The dirty-water tray under a robot's mop is held by a sliding spring bolt, and this lid covers the bolt's channel and keeps water in the tray. Measured from the tray's underside and the middle of the bolt's knob, the channel is 10.7 mm wide, starts 23 mm behind the knob and has its rim 9.9 mm up. The bolt's top is at 9.7 mm. Its spring, 3.8 mm across, lies 12 to 23 mm behind the knob with its axis at 7.7 mm. Ahead, the bolt leaves through a notch in the tray's end wall, whose outer face is 10 mm from the knob. The notch is open to the tray's top at 18 mm, 10.8 mm wide at 5.5 mm up, with sides that lean out by 3°. At the height of the channel's rim, the tray's side walls stand 12.4 mm apart and the end wall's inner face is 8.6 mm from the knob; the corners between them have a radius of 0.7 mm. The tray is PBT-GF30. Loads are only water and a spring of under 3 N. Yearly need: 300,000.

Covering the channel alone would still let water run out through the notch above the bolt. The lid therefore has an upright wall at its end that fills the notch from 9.9 mm to the tray's top, and water landing on the lid runs back inward.

It is moulded from the tray's own PBT-GF30, so that the two can be welded, with no screw or seal in the water. The wall's sides lean like the notch, so it wedges in from above. It is 1.6 mm thick at the foot and about 1.35 mm at the top.

The plate is 12.2 mm wide and 1.4 mm thick. It laps the channel by 0.75 mm on each side and 1.5 mm at the back for the weld. The bolt slides 0.2 mm below it. A low rib, 0.2 mm deep, lies over the spring and stops it from bowing upward.

The tray's side walls leave the plate 0.1 mm on each side. Square front corners would touch the tray's rounded inside corners with no room left, so these two have a radius of 0.3 mm. That gives them 0.1 mm too, and keeps clear of the end wall, which is 11.4 mm wide where it meets the plate.

The model, in CadQuery:

```python
"""Tray latch cap."""

from math import radians, tan
import cadquery as cq

DRAFT, SHUT_OFF = 0.6, 3  # the second on edges along which a mould's halves shut on each other
TRAY_LATCH = (10, 13, 12.3, 6.8, 20.5)
LATCH_TAIL = 12
LATCH_SPRING = 11
LATCH_CAP, LATCH_CAP_LAP = (9.9, 11.3), 1.5  # its two faces above the knob, and its lap at each end
CAP_CORNER = 0.3  # on the plate's front corners, which stand in the tray's rounded ones
TRAY, TRAY_Z, TRAY_TOP, TRAY_LATCH_Y = (-70.5, -55.3, -126.5, 54.2), 8, 26, -116.5


def lean(height, angle=DRAFT):
    return height * tan(radians(angle))


def latch_cap(latch):
    across, _, _, ahead, _ = latch
    under, top = LATCH_CAP
    back, front = -LATCH_TAIL - LATCH_SPRING - LATCH_CAP_LAP, ahead + LATCH_CAP_LAP
    plate = (
        cq.Workplane("XY", origin=(0, back, under))
        .box(across + 2.2, front - back, top - under, centered=(True, False, False))
        .edges("|Z").edges(">Y").fillet(CAP_CORNER)
    )
    rib = (
        cq.Workplane("XY", origin=(0, -LATCH_TAIL - LATCH_SPRING + 0.3, 9.7))
        .box(3, LATCH_SPRING - 5.3, under - 9.7, centered=(True, False, False))
    )
    return plate.union(rib)


def make_tray_latch_cap():
    """Its end wall shuts the tray's notch above the bolt and is welded in with it, so that water on the cap runs inward"""
    (under, top), end, rim = LATCH_CAP, TRAY_LATCH[3] + LATCH_CAP_LAP, TRAY_TOP - TRAY_Z
    outside = TRAY_LATCH_Y - TRAY[2]  # the tray's end at its rim
    wall = (
        cq.Workplane("YZ")
        .polyline([
            (end, under),
            (outside - lean(rim - under), under),
            (outside, rim),
            (end + lean(rim - top, SHUT_OFF), rim),
            (end, top),
        ])
        .close()
        .extrude(9, both=True)
        .intersect(bolt_way())
    )
    return latch_cap(TRAY_LATCH).union(wall)


def bolt_way():
    """The notch for the latch's bolt in the tray's end wall; its edges lean"""
    half = TRAY_LATCH[0] / 2 + 0.4
    low, high = 5.5, TRAY_TOP + 1 - TRAY_Z
    wide = half + lean(high - low, SHUT_OFF)
    return (
        cq.Workplane("XZ")
        .polyline([(-half, low), (half, low), (wide, high), (-wide, high)])
        .close()
        .extrude(-16)
    )


result = make_tray_latch_cap()
```
